- Job: backs the bumper's rail at the front and rear of an indoor robot, and keeps the body shell's lower edge from being pushed in.
- Datum: the top of the robot's floor plate, at the middle of its end edge.
- The floor's end edge is 208 mm wide between two caster openings. The stay stands on it, its outer face flush with the edge.
- The rail lies against that face and ends 23.5 mm above the datum.
- The shell's lower edge is 24 mm above the datum. Its inside is 1.5 mm outside the stay's face.
- At the front, a 3 mm sensor lead passes through on the centre line, 12 mm up.
- Load: the robot driving against a wall, 370 N, at worst at the rail's top edge.
- Dry indoor use; 300 a year.

The stay has to hold two things at different heights, so a plain upright plate does both. It is 33 mm high: 23.5 behind the rail, and 9 above the shell's lower edge, which can then move in by only 1.5 mm.

At 190 mm it stays inside the 208 mm of floor edge. I cut it from 2 mm S235 by laser and weld it to the floor. With 370 N at the rail's top and no help from the rail, the foot sees 370 x 23.5 / (190 x 2² / 6) = 69 MPa, well under the 235 MPa yield.

An 8 mm hole, 12 mm up, passes the lead with room to spare. The rear stay has the hole too, so one program cuts both. The upper corners are rounded 8 mm.

The part in build123d (millimetres):

```python
"""End stay."""

from build123d import *

WIDTH = 453
LENGTH = 712
CLEARANCE = 29
BASE_T = 6
BRACKET_T = 2
BASE_TOP = CLEARANCE + BASE_T
END_STAY = 190
STAY_H = 33
UP = (0, 0, 1)
FRONT = (0, -1, 0)


def wall(way, along, z):
    """A place on the outside of the shells: z points out, y up."""
    origin = (way[0] * WIDTH / 2, along, z) if way[0] else (along, way[1] * LENGTH / 2, z)
    return Plane(origin, Vector(UP).cross(Vector(way)), way).location


BUMPER_LEAD = wall(FRONT, 0, 47)


def stay(length):
    """Backs the bumper rail, and stands up inside the lower shell to hold its edge; y = 0 is its foot."""
    with BuildPart() as part:
        with BuildSketch() as outline:
            Rectangle(length, STAY_H, align=(Align.CENTER, Align.MIN))
            fillet(outline.vertices().group_by(Axis.Y)[-1], 8)
        extrude(amount=BRACKET_T)
    return part.part


with BuildPart() as part:
    add(stay(END_STAY))
    with Locations((0, BUMPER_LEAD.position.Z - BASE_TOP)):
        Hole(4)

result = part.part
```
